For the robot's wiping tool we need the plate that spreads the cloth. The cloth is 270 x 115 mm with a hook-and-loop back, which holds on hook strip glued to the plate, and should overhang the plate a little all round. Users may also fit a larger cloth and tuck its corners in on top.

The plate hangs from a swivel link by a 4 x 20 mm knurled pin. The pin lies along the plate's length, over its centre, and no more than 20 mm above the wiping face, so that the plate does not tip when it is pushed. The link is 10 mm wide along the pin, with 1 mm of play at each side, and its rounded end swings up to 6.5 mm from the pin's axis, play included.

The arm presses with about 15 N and carries the plate at its far end, so keep it light. Three a year; damp cloths.

At 254 x 104 mm the plate leaves 8 mm of cloth at each end and 5.5 mm at each side.

Stiffness at low weight comes from ribs. The plate is 6 mm thick, but between its solid ends only a 2 mm skin is closed. Beneath it runs a grid of 2 mm ribs, open toward the cloth, so no powder is trapped. A raised centre, 3 mm high and 46 mm wide, stiffens the long direction.

The ends are solid for the sake of the hook strip. With a grid under the whole plate, rim and ribs would offer the glue only 22% of the face, in lines 2 to 3 mm wide, and the strip would peel off with the cloth. Stopping the grid short of the ends adds about 20 g and gives a flat of 34 x 104 mm at each end for the strip.

The pin sits 16 mm above the wiping face, between two cheeks of 4 mm that stand 12 mm apart. Below it, 0.5 mm stays free under the link's end. The pin's holes are reamed after printing, so that the knurl grips.

Four slots hold the corners of a larger cloth. Round cups in the raised centre would be only 3 mm deep, and their smooth, upright walls would pinch nothing. The slots go through raised centre and skin, 24 mm long and narrowing from 10 mm to 1 mm toward the plate's ends, so that a corner pushed in jams when the cloth pulls. Each slot lies over the middle of a pocket, 12.5 mm to the side of the plate's centre and 78 mm along from it. Plate, ribs and cheeks come out as one piece in sintered PA12, which a damp cloth does not harm.

The model, in CadQuery:

```python
"""Pad plate."""

import cadquery as cq

PIN_SEAT = 3.97
PAD_L = 254
PAD_W = 104
PAD_T = 6
PAD_SKIN = 2
PAD_PIN_Z = 16
CLOTH_LAP = 22

GIMBAL_W = 10
SWIVEL_W = 20
SWIVEL_PLAY = 1


def make_pad_plate():
    plate = cq.Workplane("XY").rect(PAD_W, PAD_L).extrude(PAD_T).edges("|Z").fillet(10)
    rise = (
        cq.Workplane("XY", origin=(0, 0, PAD_T))
        .slot2D(PAD_L - 16, PAD_W - 2 * CLOTH_LAP - 14, 90)
        .extrude(3, taper=40)
    )
    plate = plate.union(rise)

    # the underside is a grid of ribs, between two flats for the hook strip
    dx, dy = (PAD_W - 4) / 4, (PAD_L - 4) / 8
    pockets = (
        cq.Workplane("XY")
        .rarray(dx, dy, 4, 6)
        .rect(dx - PAD_SKIN, dy - PAD_SKIN)
        .extrude(PAD_T - PAD_SKIN)
        .edges("|Z")
        .fillet(6)
    )
    plate = plate.cut(pockets)

    lug = (
        cq.Workplane("XZ", origin=(0, -SWIVEL_W / 2, PAD_PIN_Z - 4))
        .slot2D(8 + 12, 12, 90)
        .extrude(-SWIVEL_W)
    )
    gap = cq.Workplane("XY", origin=(0, 0, PAD_T + 3)).box(
        14, GIMBAL_W + 2 * SWIVEL_PLAY, 2 * PAD_PIN_Z - PAD_T - 3, centered=(True, True, False)
    )
    pin = cq.Workplane("XZ", origin=(0, -SWIVEL_W / 2, PAD_PIN_Z)).circle(PIN_SEAT / 2).extrude(-SWIVEL_W)
    plate = plate.union(lug).cut(gap).cut(pin)

    # slots over four pockets, in which the corners of a larger cloth jam
    slot = (
        cq.Workplane("XY")
        .polyline([(-5, -12), (5, -12), (0.5, 12), (-0.5, 12)])
        .close()
        .extrude(PAD_T + 4)
    )
    for angle in (0, 180):
        for x in (-12.5, 12.5):
            plate = plate.cut(slot.translate((x, 78, 0)).rotate((0, 0, 0), (0, 0, 1), angle))
    return plate


result = make_pad_plate()
```
